Side wall of a can conveyor, 20 a year. Wet cans; 175 kg on it. x runs from the joint with the next section; depths are below belt level.

Outer face 60 mm from the belt's edge.

- 30 mm shafts: x 75 and 2,107, depth 62. Bearings: M10 at 66 inboard (±25 high) and 102 inboard
- Spacers: M8 pairs, ±37.5 about x 300, 800, 1,300, 1,850, depth 45
- Return rods: M8, x 390, 990, 1,440, depth 134
- Splice: M8, x 16, depths 25.5 and 139.5
- Transfer plate: M8, x 13, depths 52.5 and 82.5, adjustable ±2 vertically
- Stop button: M4, 54 × 40 pattern, x 550, depth 82.5
- On top, at belt level: M8 at x 300, 1,290, 1,950, 25 from outer face; x 55, 17 from it
- Leg, depth 165: M8 at x 1,645 and 1,755, 25 from outer face

Parts bolt to the side, top and bottom, so a channel suits: a 165 mm web with two 50 mm flanges toward the belt. The flanges stop 10 mm short of the belt's edge.

It is laser-cut and folded from 3 mm stainless 304, which stands the drips without paint. Every hole is cut in the flat, so the bearings' places don't depend on later drilling. Only the four M4 holes are tapped.

The wall spans about 1,700 mm from the splice to the leg. Its 175 kg give a moment of about 285 N m, and the section modulus is some 36,000 mm³, so the stress is only 8 MPa.

Shaft holes are 36 mm, clear of the 30 mm shafts. The transfer plate's two holes are upright slots, 13 × 9 mm, which give the ±2 mm. The channel is 2,180 mm long and starts 1 mm from the joint.

The model, in CadQuery:

```python
"""Far infeed side.

The solid's origin is on the outer face, 1091 from the joint and 82.5 below belt level: mid-length and mid-height.
x runs away from the joint, y up and z toward the belt. The constants are in the machine's coordinates, with the joint at x 1600 and belt level at z 950.
"""

import math
import cadquery as cq

CLEAR = {4: 4.5, 5: 5.5, 6: 6.6, 8: 9, 10: 11, 12: 13.5, 14: 15.5, 16: 17.5}
PLATE_T = 12
BASE_CROSS_TUBE = (120, 120, 5)
BASE_CROSS_X = (-63, -950)
HEAD_X = -470
BELT_Z = 950
BELT_T = 10
MODULE = 25.4
BELT_TEETH = 14
BELT_SPANS = (105, 80)
BELT_R = round(MODULE / 2 / math.sin(math.pi / BELT_TEETH) + BELT_T / 2)  # the hinge pins run on the sprockets' pitch circle
BED, BED_Y = (165, 50, 3), 630  # side channel: height, flange, sheet
BED_Z = BELT_Z - BED[0] / 2
FLANGE_Y = BED_Y - BED[1] / 2
AXLE_Z = BELT_Z - BELT_R
JOINT_X, AXLE_END = 1600, 75
AXLES_X = (JOINT_X - AXLE_END - BELT_SPANS[0] * MODULE, JOINT_X - AXLE_END, JOINT_X + AXLE_END, JOINT_X + AXLE_END + BELT_SPANS[1] * MODULE)
SECTIONS = (AXLES_X[:2], AXLES_X[2:])
BRACKET_BOLTS = [(66, -25), (66, 25), (102, 0)]
SPACER_Z = 905
SPACER_BOLTS = (-37.5, 37.5)
SPACERS_X = (-930, -530, -70, 390, 850, 1310, 1900, 2400, 2900, 3450)
RETURNS_X, RETURN_D = (-740, -205, 515, 1290, 1990, 2590, 3040), 20
RETURN_Z = AXLE_Z - BELT_R - RETURN_D / 2
SPLICE_BOLTS = [(x, z) for x in (-16, 16) for z in (-57, 57)]
DEAD_DROP = 1
DEAD_SET = 2
DEAD_SCREWS = [(13, 0), (13, 30)]
STAND_TUBE = (50, 50, 2)
BRACE_RISE = 330
LEGS_X = (BASE_CROSS_X[1] + PLATE_T + (BASE_CROSS_TUBE[0] + STAND_TUBE[0]) / 2, 1190, 3300)
LEG_BOLTS = (-55, 55)
BRACE_X = LEGS_X[1] - STAND_TUBE[0] / 2 - BRACE_RISE
LEG_PLATES_X = (*LEGS_X, BRACE_X + 20)
GUIDE_POSTS_X = (-850, 40, 560, 1380, 1900, 2890, 3550)
BED_BOLTS = [(x + u, SPACER_Z) for x in SPACERS_X for u in SPACER_BOLTS] + [(x, RETURN_Z) for x in RETURNS_X]
GATE_STROKE = 150
GATES = [(420, 1555, GATE_STROKE), (JOINT_X, 1520 - DEAD_DROP, 0)]  # place, top of the beam, how far the rod is out
GATE_FOOT_BOLTS = (-55, 55)
GATE_FOOT_Y = 613
CAN_D = 66
ROWS = 19
CAN_PITCH = CAN_D + 0.1
ROW_PITCH = CAN_PITCH * math.sin(math.pi / 3)
LAYER_L = CAN_D + (ROWS - 1) * ROW_PITCH
END_STOP_BAR = (50, 50)
END_STOP_X = round(HEAD_X - LAYER_L / 2 - 1 - END_STOP_BAR[0] / 2)
STATION_HOLES = (54, 40)
BED_STATIONS = [(720, 1), (2150, 1), (3050, -1)]  # at the stop gate, the hold gate and the infeed's end


def rect(w, h):
    return [(-w / 2, -h / 2), (w / 2, -h / 2), (w / 2, h / 2), (-w / 2, h / 2)]


def channel(length, section):
    """A folded channel along x, its back on z = 0 and its flanges up; the inside radius is one thickness."""
    w, h, t = section
    inside = (
        cq.Workplane("XY", origin=(0, 0, t))
        .box(length, w - 2 * t, h - t, centered=(True, True, False))
        .edges("|X and <Z")
        .fillet(t)
    )
    return (
        cq.Workplane("XY")
        .box(length, w, h, centered=(True, True, False))
        .edges("|X and <Z")
        .fillet(2 * t)
        .cut(inside)
    )


section = SECTIONS[1]
s = 1

head, tail = section
mid, length = (head + tail) / 2, tail - head + 2 * AXLE_END - 2


def web_points(points):
    return [(x - mid, z - BED_Z) for x, z in points if abs(x - mid) < length / 2]


def flange_points(points):
    return [(x - mid, BED_Y - y) for x, y in points if abs(x - mid) < length / 2]


axles = [(x, AXLE_Z) for x in section]
brackets = [(x + way * u, AXLE_Z + v) for x, way in zip(section, (1, -1)) for u, v in BRACKET_BOLTS]
bolts = BED_BOLTS + [(JOINT_X + u, BED_Z + v) for u, v in SPLICE_BOLTS]
stations = [(x + u, BED_Z + v) for x, side in BED_STATIONS if side == s for u, v in rect(*STATION_HOLES)]
top = [(x, FLANGE_Y) for x in (*GUIDE_POSTS_X, END_STOP_X)] + [(gate[0] + u, GATE_FOOT_Y) for gate in GATES for u in GATE_FOOT_BOLTS]
under = [(x + u, FLANGE_Y) for x in LEG_PLATES_X for u in LEG_BOLTS]

result = channel(length, BED)
for points, d in ((axles, 36), (brackets, CLEAR[10]), (stations, 4), (bolts, CLEAR[8])):
    result = result.cut(cq.Workplane("XY").pushPoints(web_points(points)).circle(d / 2).extrude(BED[2]))
for points, way in ((top, -1), (under, 1)):
    result = result.cut(cq.Workplane("XZ").pushPoints(flange_points(points)).circle(CLEAR[8] / 2).extrude(way * BED[0]))

# the dead plate's screws
result = result.cut(
    cq.Workplane("XY")
    .pushPoints([(JOINT_X + u - mid, v) for u, v in DEAD_SCREWS])
    .slot2D(CLEAR[8] + 2 * DEAD_SET, CLEAR[8], 90)
    .extrude(BED[2])
)
```
